- One piece at a quadcopter's tail for the antenna, the battery plug and two radio aerials.
- Datum: top of the lower plate, x across, y aft from the craft's middle, z up, in mm.
- It hangs between two plates 20 apart, on posts 4.5 across at (±12.5, 38.5). Behind y 47 the space between the plates' guard rings is open above and below; the rings reach y 60. M2 screws come down through the upper plate at (±6.5, 43.5).
- Antenna stem: 3.7 across, 36 long, rising aft at 24 degrees in the middle plane, its outer end at y 83.3, z 31.8. The outer 21 stay free. Its cable, with a U.FL plug on the end, goes on forward.
- XT30 panel plug facing aft, back of its flange at (5.5, 58, 7.6), two M2 screws 16.5 apart crosswise. It arrives with leads soldered on and is pulled by hand at every pack change.
- Aerial wires, 0.8 thick, end at (±18.5, 58.5, 8).
- 100 a year, no moulds.

Plug pulls happen several times a day, so they should end in the frame. Two sleeves, 19.7 mm long with 0.5 mm of play, guide the holder on the posts. Two screws in brass inserts draw the bridge between them up against the upper plate and hold it there.

Rigid nylon won't grip a stem by itself, so the mast is slit. Its clamp is 7 mm long with a 3.7 mm bore, the stem's own size, and one M2 screw shuts it. A cut behind the ears frees them to move. Behind that, a 3.9 mm guide keeps the stem straight and runs on through the mast to pass the cable. The cable's U.FL plug has to go through first and is itself close to 3 mm across, so a 3 mm bore, enough for the bare cable, would leave it no sure play. The guide gives it about 0.9 mm, and the clamp's bore about 0.7 mm. No step stops the stem 15 mm in, so the stem must be set with its outer 21 mm free before the screw is tightened; from then on the clamp alone holds it.

The plug has its leads on already, so its pocket is open below and it is laid in from there. A 4.5 mm wall with two more inserts takes its flange. Each aerial enters its tube aslant from the inner side and ends inside it, pointing straight aft. PA12 printing makes these crossing bores in one piece.

The model, in CadQuery:

```python
"""Rear holder. Slides onto the rear posts and carries antenna, supply plug and both aerials. Its origin lies on top of the lower plate, at the craft's middle; the Z_ levels, CAP_Z and XT30_Z count from the ground, Z_FLOOR lower."""

import math
import cadquery as cq

FOOT_T = 2  # landing pads
LOWER_T, POST_L, TOP_T = 2.5, 20, 3
Z_FLOOR = FOOT_T + LOWER_T
Z_UNDER = Z_FLOOR + POST_L
Z_DECK = Z_UNDER + TOP_T
M2_CLEAR = 2.2
POST_D = 4.5
REAR_POST = (12.5, 38.5)
SIDES = (-1, 1)
INSERT_D = 3
LEAD_IN = 0.3  # at the mouths of printed bores
NUT_PLAY = 0.1  # across the flats of the printed pockets that keep nuts from turning
SLEEVE_D, SLEEVE_PLAY, SLEEVE_SHORT = 7.5, 0.5, 0.3  # the sleeves guide the holder; two screws draw it up against the top plate
AERIAL_X, AERIAL_W, AERIAL_H, AERIAL_Z, AERIAL_BORE = 18.5, 4.5, 5, 8, 2.2
AERIAL_ROOT, AERIAL_END = 46, 59.5  # the tubes end 0.5 short of the guard rings' aft edge
AERIAL_BEND, AERIAL_SLANT = 52, 35  # the aerial comes in aslant from the inner side
RIB_H, RIB_T = 16, 2.5
BRIDGE_Y, BRIDGE_T, BRIDGE_H, HOLDER_SCREW_X = 43.5, 6, 5, 6.5
MAST_LEAN = 24  # above the level
CAP_Y = 83.3
CAP_Z = Z_DECK + 8.8
STEM_D = 3.7
STEM_SHOWN = 21
MAST_W, MAST_L = 6.5, 22
SLIT, RELIEF, CLAMP_L, CLAMP_X, CLAMP_REACH, CLAMP_NUT_SUNK = 2, 1.2, 7, 5.2, 8.5, 1.2  # one screw shuts the slit mast on the stem
STEM_PLAY = 0.2  # in the guide behind the clamp; the clamp itself has the stem's size and springs open to take it
XT30 = (5.2, 10.2)
XT30_HOLES = 16.5
XT30_X, XT30_Y, XT30_Z = 5.5, 58, Z_FLOOR + 7.6  # the back of its flange; it faces aft, under the mast and behind the pack
PANEL_T, PANEL_BAR, POCKET_PLAY = 4.5, 2, 0.25  # the wall that carries the plug
NUTS = {2: (4, 1.6, 2.2), 3: (5.5, 2.4, 4)}  # across flats, hexagon's height, height with the nylon ring


def polar(radius, angle, about=(0, 0)):
    return (about[0] + radius * math.cos(math.radians(angle)), about[1] + radius * math.sin(math.radians(angle)))


def rounded(width, height, radius, at=(0, 0)):
    return cq.Sketch().push([at]).rect(width, height).reset().vertices().fillet(radius)


HOLDER_SCREWS = [(sx * HOLDER_SCREW_X, BRIDGE_Y) for sx in SIDES]

mast = cq.Plane(
    (0, *polar(-STEM_SHOWN, MAST_LEAN, (CAP_Y, CAP_Z - Z_FLOOR))),
    (1, 0, 0),
    (0, *polar(1, MAST_LEAN)),
)
panel = cq.Workplane("ZX", origin=(XT30_X, XT30_Y, XT30_Z - Z_FLOOR))
clamp = cq.Plane(mast.toWorldCoords((CLAMP_X, MAST_W / 2, -CLAMP_L / 2)), mast.zDir, mast.yDir)
sleeves = [(sx * REAR_POST[0], REAR_POST[1]) for sx in SIDES]
bay = (XT30[0] + 2 * POCKET_PLAY, XT30[1] + 2 * POCKET_PLAY)

holder = cq.Workplane(mast).placeSketch(rounded(MAST_W, MAST_W, 0.8)).extrude(-MAST_L)
# ears of the clamp
holder = holder.union(
    cq.Workplane(mast)
    .placeSketch(rounded(CLAMP_REACH, MAST_W, 0.8, (CLAMP_REACH / 2, 0)))
    .extrude(-CLAMP_L)
)
holder = holder.union(
    cq.Workplane("XY", origin=(0, 0, SLEEVE_SHORT))
    .pushPoints(sleeves)
    .circle(SLEEVE_D / 2)
    .extrude(POST_L - SLEEVE_SHORT)
)
holder = holder.union(
    cq.Workplane("XY", origin=(0, 0, POST_L))
    .placeSketch(rounded(2 * REAR_POST[0] + SLEEVE_D / 2, BRIDGE_T, 1, (0, BRIDGE_Y)))
    .extrude(-BRIDGE_H)
)

rib_x, rib_y = AERIAL_X - REAR_POST[0], AERIAL_ROOT + 0.5 - REAR_POST[1]
for sx in SIDES:
    tube = (
        cq.Workplane("XZ", origin=(0, AERIAL_ROOT - RIB_T / 2, 0))
        .placeSketch(rounded(AERIAL_W, AERIAL_H, 0.5, (sx * AERIAL_X, AERIAL_Z)))
        .extrude(AERIAL_ROOT - RIB_T / 2 - AERIAL_END)
    )
    rib = (
        cq.Workplane("XY", origin=(0, 0, AERIAL_Z - AERIAL_H / 2))
        .center(sx * (REAR_POST[0] + rib_x / 2), REAR_POST[1] + rib_y / 2)
        .slot2D(math.hypot(rib_x, rib_y) + RIB_T, RIB_T, math.degrees(math.atan2(rib_y, sx * rib_x)))
        .extrude(RIB_H - AERIAL_Z + AERIAL_H / 2)
    )
    holder = holder.union(tube).union(rib)

# wall of the supply plug, from the left tube to a web under the mast
wall_top = bay[0] / 2 + PANEL_BAR
wall_left = AERIAL_X - XT30_X - AERIAL_BORE / 2
wall_right = -XT30_HOLES / 2 - INSERT_D
web = -XT30_X - MAST_W / 2 + 0.8
web_top = POST_L + Z_FLOOR - XT30_Z - MAST_W / 2
holder = holder.union(
    panel.polyline(
        [
            (-INSERT_D, wall_left),
            (wall_top, wall_left),
            (wall_top, web + RIB_T),
            (web_top, web + RIB_T),
            (web_top, web),
            (wall_top, web),
            (wall_top, wall_right),
            (-INSERT_D, wall_right),
            (-INSERT_D, -bay[1] / 2),  # the plug is laid in from below
            (bay[0] / 2, -bay[1] / 2),
            (bay[0] / 2, bay[1] / 2),
            (-INSERT_D, bay[1] / 2),
        ]
    )
    .close()
    .extrude(-PANEL_T)
)

holder = (
    holder.copyWorkplane(panel)
    .pushPoints([(0, sx * XT30_HOLES / 2) for sx in SIDES])
    .cskHole(INSERT_D, INSERT_D + 2 * LEAD_IN, 90, PANEL_T)
)
top = cq.Workplane("XY", origin=(0, 0, POST_L))
holder = (
    holder.copyWorkplane(top)
    .pushPoints(HOLDER_SCREWS)
    .cskHole(INSERT_D, INSERT_D + 2 * LEAD_IN, 90, BRIDGE_H)
    .copyWorkplane(top)
    .pushPoints(sleeves)
    .cskHole(POST_D + SLEEVE_PLAY, POST_D + SLEEVE_PLAY + 2 * LEAD_IN, 90)
)

holder = (
    holder.copyWorkplane(cq.Workplane(mast))
    .cskHole(STEM_D, STEM_D + STEM_PLAY + 2 * LEAD_IN, 90, CLAMP_L)
    .copyWorkplane(cq.Workplane(mast))
    .moveTo(CLAMP_REACH / 2, 0)
    .rect(CLAMP_REACH, SLIT)
    .cutBlind(-CLAMP_L)
)
guide = cq.Workplane(mast).workplane(offset=-CLAMP_L)
holder = (
    holder.copyWorkplane(guide)
    .circle((STEM_D + STEM_PLAY) / 2)
    .cutBlind(-(MAST_L + BRIDGE_T - CLAMP_L))  # guides the stem, and passes the cable with its U.FL plug
    .copyWorkplane(guide)
    .moveTo(CLAMP_REACH / 2, 0)
    .rect(CLAMP_REACH, MAST_W)
    .cutBlind(-RELIEF)  # frees the ears
)
holder = (
    holder.copyWorkplane(cq.Workplane(clamp))
    .hole(M2_CLEAR + 0.2, MAST_W)
    .copyWorkplane(cq.Workplane(clamp))
    .polygon(6, (NUTS[2][0] + NUT_PLAY) / math.cos(math.radians(30)))
    .cutBlind(-CLAMP_NUT_SUNK)
)

for sx in SIDES:
    mouth = cq.Workplane("ZX", origin=(sx * AERIAL_X, AERIAL_END, AERIAL_Z))
    bend = cq.Plane(
        origin=(sx * AERIAL_X, AERIAL_BEND, AERIAL_Z),
        xDir=(0, 0, 1),
        normal=(*polar(1, 90 - sx * AERIAL_SLANT), 0),
    )
    holder = (
        holder.copyWorkplane(mouth)
        .hole(AERIAL_BORE - 0.1, AERIAL_END - AERIAL_BEND + 0.5)
        .copyWorkplane(cq.Workplane(bend))
        .hole(AERIAL_BORE - 0.4, 1.2 * AERIAL_W)
    )

result = holder
```
